Behind the plate opening of a benchtop washer, a cover must hide the wash head, carry the hinge of a 2 N see-through shield, and come off without tools for cleaning. Taking x from the deck's left edge, y from the instrument's front and z from the deck, M4 threads wait in the base's left side at y 208 and 358, z -15, and in the rear panel's outer face (y 370) at x 80, z 84; a ledge at x 161 to 177, y 236 to 282, z 92 can bear its right edge, and the next housing begins at x 168. The hinge needs M3 threads at x 17, 60, 103 and 146, z 92.5, in a face at y 168, the head rises to z 97.5, and its arm passes out to the right at y 196 to 213, up to z 90.5; 1,500 a year, wiped with ethanol.

A large, plain box without a bottom suits folded sheet: 2 mm aluminium 5052-H32, laser cut, bent and powder coated white.

The roof's underside is 100 mm above the deck, 2.5 mm over the raised head. The left side reaches down outside the base to two thumb screws, through 5 mm holes; a third holds the rear flange. Two clinched pins in the left side stand on the deck and set the height, so the thumb screws only clamp.

On the right, the side is cut back to a 10 mm flange from y 186 rearward. Its lower edge rests on the ledge at z 92 and passes 1.5 mm over the arm.

The front flange is 24 mm deep and takes four M3 clinch nuts for the hinge. Front and rear flanges are 148 mm wide, shorter than the roof, so they can be bent between the finished sides. Reliefs at their ends keep the bends from tearing.

The part in CadQuery (millimetres):

```python
"""Bay cover. x = 0 is the deck's middle and z = 0 the bench: the brief's x less 180, its z plus 56; y is the same."""

import cadquery as cq

CLINCH = {3: 4.2, 4: 5.4}  # holes for self-clinching nuts
T, BEND_R = 2, 2
ZONE = T + BEND_R
WIDTH, DEPTH, DECK = 360, 372, 56
CREST = 168
ROOF = 158
PANEL_TOP = 147
COVER_SEAT = PANEL_TOP + 1
TAB_Z = 140
OPENING_Y = 186
BAY_X, BAY_HEM = (-WIDTH / 2 - T, -13), 32
BAY_SCREWS, BAY_SCREW_Z, BAY_REAR_X = (208, 358), 41, -100
COVER_RESTS = [(y, DECK + CLINCH[3] / 2) for y in (208, 335)]  # pins that stand on the deck
SHIELD_X = (-183, -14)
SHIELD_MID = sum(SHIELD_X) / 2
KNUCKLE = 4.4
LEAF_HOLE = 7.5
HINGE = (SHIELD_MID, CREST - KNUCKLE / 2, 156)
FIXED_HOLES = (-64.5, -21.5, 21.5, 64.5)


def block(xs, ys, zs):
    return cq.Workplane("XY", origin=(xs[0], ys[0], zs[0])).box(
        xs[1] - xs[0], ys[1] - ys[0], zs[1] - zs[0], centered=False
    )


def folded(plane, sides, hems, length):
    """Sheet bent down from the roof at both sides, each to its own hem."""
    (a, b), (hem_a, hem_b) = sides, hems
    return (
        plane.moveTo(a, hem_a)
        .lineTo(a, ROOF - ZONE)
        .tangentArcPoint((ZONE, ZONE))
        .lineTo(b - ZONE, ROOF)
        .tangentArcPoint((ZONE, -ZONE))
        .lineTo(b, hem_b)
        .lineTo(b - T, hem_b)
        .lineTo(b - T, ROOF - ZONE)
        .tangentArcPoint((-BEND_R, BEND_R))
        .lineTo(a + ZONE, ROOF - T)
        .tangentArcPoint((-BEND_R, -BEND_R))
        .lineTo(a + T, hem_a)
        .close()
        .extrude(length)
    )


flange = (BAY_X[0] + ZONE + T, -28)

cover = folded(cq.Workplane("XZ", origin=(0, DEPTH, 0)), BAY_X, (BAY_HEM, ROOF - 25), DEPTH - CREST)
cover = (
    cover.cut(block((BAY_X[1] - 2 * T, BAY_X[1]), (OPENING_Y, DEPTH), (BAY_HEM, COVER_SEAT)))  # clears the arm
    .cut(block(BAY_X, (CREST, CREST + ZONE + 1), (ROOF - ZONE - 1, ROOF)))  # bend reliefs
    .cut(block((flange[0] - 1.5, flange[1] + 1.5), (DEPTH - ZONE - 1, DEPTH), (ROOF - T, ROOF)))
)
cover = cover.union(
    folded(
        cq.Workplane("YZ", origin=(flange[0], 0, 0)),
        (CREST, DEPTH),
        (ROOF - 24, TAB_Z - 8),
        flange[1] - flange[0],
    )
)

side = cq.Workplane("YZ", origin=(BAY_X[0], 0, 0))
side_screws = side.pushPoints([(y, BAY_SCREW_Z) for y in BAY_SCREWS]).circle(5 / 2).extrude(T)
side_rests = side.pushPoints(COVER_RESTS).circle(CLINCH[3] / 2).extrude(T)
rear_screw = cq.Workplane("XZ", origin=(0, DEPTH, 0)).center(BAY_REAR_X, TAB_Z).circle(5 / 2).extrude(T)
hinge_nuts = (
    cq.Workplane("XZ", origin=(0, CREST + T, 0))
    .pushPoints([(SHIELD_MID + x, HINGE[2] - LEAF_HOLE) for x in FIXED_HOLES])
    .circle(CLINCH[3] / 2)
    .extrude(T)
)
cover = cover.cut(side_screws).cut(rear_screw).cut(side_rests).cut(hinge_nuts)

result = cover
```
